A motor's cable joints stand out through its side and need a lid that also holds the cable. Take the datum on the flat side's centre line, at the seam between stator and rear cap, with x rearward.

The stator's flat lies in front of the seam. Behind it the cap's flat falls away by 1° and ends at x = 12 mm. The cap has an opening 11.6 mm wide, from x = 0 to 9.5, and two M3 threaded holes at x = 4.7, 9.5 mm either side, in a wall 3.6 mm thick. A circuit board's tab, 10.4 mm wide, stands 5.1 mm high at x = 6.4 to 7.6.

The cable comes from the front in a soft grommet. Its neck is 8.6 mm wide, 7.2 high and 1.6 long, starting at x = -4.3; a lip 11 mm wide, 7.2 high and 1.6 thick lies at each end of the neck. The top corners of the neck and of the inner lip are rounded to 3.4 mm. A tug on the cable must end at this part. Height limit 11 mm; keep out a 1 mm wire. 20,000 a year.

I mould it in PA6-GF30, which is stiff enough to hold the grommet with thin walls. It measures 16 × 26.4 × 8 mm, with 1.4 mm walls and 1.5° draft.

Only the middle needs full height, for the tab and the cable, so a hood rises there from a 4 mm ledge. The underside is flat over the stator and then follows the cap's 1° fall, so no wedge-shaped gap is left.

The mouth is 0.2 mm smaller than the grommet's neck on each side and above, and squeezes it tight. Behind the mouth's wall the roof is cut up to 7.2 mm, which leaves 0.8 mm there, to make room for the inner lip. A pull on the cable presses that lip against the wall.

Two 8 mm bosses carry the screws. The heads sit 2.3 mm above the stator's flat, in 5.9 mm counterbores, so a 6 mm screw uses the cap's 3.6 mm wall without reaching far into the motor.

CAD program (build123d, mm):

```python
"""Cable cover. x = 0 is its mouth, 4.3 in front of the seam that is the brief's datum; z = 0 is the stator's flat."""

import math
from build123d import *

FRONT_LEN = 11
SHEET_T = 0.5
STATOR_SHEETS = 106
STACK_LEN = STATOR_SHEETS * SHEET_T
REAR_AT = FRONT_LEN + STACK_LEN
M3_CLEAR = 3.4
REAR_DRAFT = 1
SHUT_OFF = 3  # lean of the edges along which the mould's halves meet
COVER_AT = 59.7
COVER_LEN = 16
COVER_W = 26.4
COVER_H = 8
COVER_CHAMFER = 4.7
COVER_CORNER_R = 0.8
COVER_EDGE_R = 0.4
COVER_DRAFT = 1.5
COVER_WALL = 1.4
LEDGE_H = 4
HOOD_FOOT_W = 20.6
HOOD_FOOT_LEN = 12.2
HOOD_TAIL_W = 14.8
HOOD_TOP_W = 13.2
HOOD_TOP_LEN = 11.5
COVER_SCREW_AT = 9  # from the cover's mouth
COVER_SCREW_PITCH = 19
COVER_SCREW_SEAT = 2.3
COUNTERBORE_D = 5.9
COVER_BOSS_D = 8
GROMMET_W = 11
GROMMET_H = 7.2
GROMMET_LIP = 1.6
GROMMET_NECK = 1.6
GROMMET_NECK_W = 8.6
GROMMET_CROWN_R = 3.4
GROMMET_SQUEEZE = 0.2  # from each side and from above, in the cover's mouth
ON_Z = (Align.CENTER, Align.CENTER, Align.MIN)


def slope(degrees):
    return math.tan(math.radians(degrees))


def outline(corners):
    """The sketch inside a list of corners, each rounded by its radius."""
    with BuildSketch() as sketch:
        with BuildLine():
            Polyline(*[corner[:2] for corner in corners], close=True)
        make_face()
        for x, y, radius in (corner for corner in corners if len(corner) == 3):
            fillet(sketch.vertices().sort_by_distance((x, y, 0))[0], radius)
    return sketch.sketch


def both_sides(corners):
    """The corners on the +x side, and their mirror images."""
    return [*corners, *[(-x, *rest) for x, *rest in reversed(corners)]]


def drafted(corners, start, end, angle):
    """An outline extruded from z = start to z = end, narrowing on the way by the draft angle, then rounded at its corners."""
    with BuildPart() as prism:
        extrude(Pos(Z=start) * outline([corner[:2] for corner in corners]), amount=abs(end - start), dir=(0, 0, end - start))
        draft(prism.faces().sort_by(Axis.Z)[1:-1], Plane((0, 0, start), z_dir=(0, 0, end - start)), angle)
        for x, y, radius in (corner for corner in corners if len(corner) == 3):
            upright = prism.edges().filter_by(lambda edge: abs(edge.tangent_at().Z) > 0.9)
            fillet(upright.sort_by_distance((x, y, start))[0], radius)
    return prism.part


def cover_body(wall):
    """The cover's outside, or with a wall the room in it. x runs from the mouth to the rear; z = 0 lies on the stack."""
    below = 1 if wall else 0.5
    grow = below * slope(COVER_DRAFT) - wall
    front, back, half, cut = -grow, COVER_LEN + grow, COVER_W / 2 + grow, COVER_CHAMFER - wall * 0.6
    tail = COVER_LEN - LEDGE_H * slope(COVER_DRAFT)
    plan = [(front, -half, COVER_CORNER_R), (back - cut, -half), (back, cut - half), (back, half - cut), (back - cut, half), (front, half, COVER_CORNER_R)]
    with BuildPart() as body:
        add(drafted(plan, -below, COVER_H - wall, COVER_DRAFT))
        with BuildPart(mode=Mode.PRIVATE) as base:
            add(body.part)
            split(bisect_by=Plane.XY.offset(LEDGE_H - wall), keep=Keep.BOTTOM)
        # The hood: two flanks, a facet behind each, and the rear slope
        for side in (1, -1):
            crest, foot, heel = (HOOD_TOP_LEN, side * HOOD_TOP_W / 2, COVER_H), (HOOD_FOOT_LEN, side * HOOD_FOOT_W / 2, LEDGE_H), (tail, side * HOOD_TAIL_W / 2, LEDGE_H)
            split(bisect_by=facet(crest, foot, (0, *foot[1:])).offset(-wall), keep=Keep.BOTTOM)
            split(bisect_by=facet(crest, foot, heel).offset(-wall), keep=Keep.BOTTOM)
        split(bisect_by=facet(crest, heel, (tail, 0, LEDGE_H)).offset(-wall), keep=Keep.BOTTOM)
        add(base.part)
    return body.part


def facet(a, b, c):
    """The plane through three points, facing up."""
    normal = (Vector(b) - Vector(a)).cross(Vector(c) - Vector(a))
    return Plane(a, z_dir=normal if normal.Z > 0 else -normal)


def cover_seat():
    """What the cover lies on: the flat stack, and the rear cap with its draft."""
    seam, end = REAR_AT - COVER_AT, COVER_LEN + 15
    with BuildPart() as seat:
        with BuildSketch(Plane.XZ):
            Polygon((-15, -15), (end, -15), (end, (seam - end) * slope(REAR_DRAFT)), (seam, 0), (-15, 0), align=None)
        extrude(amount=COVER_W, both=True)
    return seat.part


def arch(width, height, radius, foot=0, lean=COVER_DRAFT):
    """A section of the grommet; its sides lean in."""
    top = width / 2 - (height - foot) * slope(lean)
    return outline([(-width / 2, foot), (width / 2, foot), (top, height, radius), (-top, height, radius)])


COVER_SCREWS = [(COVER_SCREW_AT, side * COVER_SCREW_PITCH / 2) for side in (-1, 1)]


def cover_hollow():
    """All that is cored from the cover's underside: the room between the screw bosses, the screws' holes and the mouth."""
    half = COVER_BOSS_D / 2
    boss = drafted(both_sides([(half, COVER_SCREW_PITCH / 2 - half, half - 0.2), (half, COVER_W)]), -1, COVER_H, -COVER_DRAFT)
    with BuildPart() as hollow:
        add(cover_body(COVER_WALL))
        fillet([edge for edge in hollow.edges() if edge.bounding_box().max.Z > LEDGE_H], COVER_EDGE_R)
        with Locations((COVER_SCREW_AT, 0)), PolarLocations(0, 2):
            add(boss, mode=Mode.SUBTRACT)
        with Locations(*[(x, y, -1) for x, y in COVER_SCREWS]):
            Cone(M3_CLEAR / 2 + 0.1, M3_CLEAR / 2, COVER_SCREW_SEAT + 1, align=ON_Z)
        # The mouth squeezes the grommet's neck; its inner lip lies behind the wall.
        extrude(Plane.YZ.offset(-1) * arch(GROMMET_NECK_W - 2 * GROMMET_SQUEEZE + 2 * slope(SHUT_OFF), GROMMET_H - GROMMET_SQUEEZE, GROMMET_CROWN_R, -1, SHUT_OFF), amount=1 + GROMMET_NECK, dir=(1, 0, 0))
        extrude(Plane.YZ.offset(GROMMET_NECK) * arch(GROMMET_W + 0.2, GROMMET_H, GROMMET_CROWN_R, -1), amount=GROMMET_LIP + 0.2, dir=(1, 0, 0))
    return hollow.part


with BuildPart() as cover:
    add(cover_body(0))
    ledge = cover.edges().filter_by_position(Axis.Z, LEDGE_H - 0.01, LEDGE_H + 0.01).filter_by(lambda edge: abs(edge.center().Y) > COVER_W / 2 - 0.5)
    fillet(ledge.filter_by(Axis.X), COVER_EDGE_R)
    add(cover_hollow(), mode=Mode.SUBTRACT)
    with Locations(*[(x, y, COVER_SCREW_SEAT) for x, y in COVER_SCREWS]):
        Cone(COUNTERBORE_D / 2, COUNTERBORE_D / 2 + 0.1, COVER_H - COVER_SCREW_SEAT, align=ON_Z, mode=Mode.SUBTRACT)
    add(cover_seat(), mode=Mode.SUBTRACT)

result = cover.part
```
